A compressed spring waits for months above a drone's packed parachute. This part closes the housing over it and takes its push, 22 N upward. 150 a year.

Measure from the housing's top face, at its middle, in mm. The two side walls are 50 apart inside and 56 over the backs of their guide grooves. Screws of 2.2 diameter come in from outside through the walls, 12 either side of the middle and 4 below the top. The spring stands upright in the middle: 20 outside, 1.2 wire. It must stay centred.

The pusher below has a guide beside each wall. It rises to 1 below the top, where it is 8 wide, and is 12 wide at 7 below. A thin stay slopes inward from it; the rest stays at least 11 below the top. The aircraft's hatch is 2.4 above the top at its lowest. Nothing may need adjusting later.

A lid is needed only over the spring, so this is a short bridge from wall to wall, 26 mm wide and 56 mm long. Printed PA12 lets plate, ribs, screw bosses and spring seat be one piece.

The plate is 1.2 mm thick and leaves 1.2 mm under the hatch. Stiffness has to come from below: two ribs, 1 mm thick and 8 mm deep, run from wall to wall. The spring's moment is 22 x 50 / 4 = 275 N mm. The ribs alone have 2 x 8² / 6 = 21 mm³, so they see 13 MPa. That is well below the nylon's strength, but creep over months should be checked.

The screws enter four bosses, 5.5 mm across and 7 mm long, with 1.7 mm pilot holes. They sit outside the pusher's guides. A hollow spigot, 16.6 mm across and 8 mm deep, keeps the spring centred with 0.5 mm of room all round.

The part in FreeCAD (millimetres):

```python
"""Canister lid. A short bridge from side wall to side wall, over the spring and the two grooves."""

import FreeCAD as App
import Part
from FreeCAD import Vector

PILOT = 1.7
CAN = (116, 50, 64)
CAN_LUG = 3
LID_T = 1.2
LID_RIB = 8
SPRING_D = 20
SPRING_WIRE = 1.2
BOSS_X, BOSS_Z, BOSS_D, BOSS_L = 12, CAN[2] - 4, 5.5, 7  # four screws go through the side walls into the lid


def both(size):
    return -size / 2, size / 2


width, drop = CAN[1], BOSS_Z - CAN[2]
length, depth = 2 * BOSS_X + 2, width + 2 * CAN_LUG
plate = Part.makeBox(length, depth, LID_T, Vector(-length / 2, -depth / 2, 0))
plate = plate.makeFillet(3, [e for e in plate.Edges if e.BoundBox.ZLength > LID_T / 2])

solids, holes = [], []
for x in both(2 * BOSS_X):
    solids.append(Part.makeBox(1, width, LID_RIB, Vector(x - 0.5, -width / 2, -LID_RIB)))
    for side in (1, -1):
        end, inward = Vector(x, side * width / 2, drop), Vector(0, -side, 0)
        solids.append(Part.makeCylinder(BOSS_D / 2, BOSS_L, end, inward))
        holes.append(Part.makeCylinder(PILOT / 2, BOSS_L, end, inward))

# the spring's spigot
solids.append(Part.makeCylinder(SPRING_D / 2 - SPRING_WIRE - 0.5, LID_RIB, Vector(0, 0, -LID_RIB)))
holes.append(Part.makeCylinder(SPRING_D / 2 - SPRING_WIRE - 1.5, LID_RIB + LID_T + 2, Vector(0, 0, -LID_RIB - 1)))

lid = plate.multiFuse(solids).removeSplitter()
result = lid.cut(holes).removeSplitter()
Part.show(result)
```
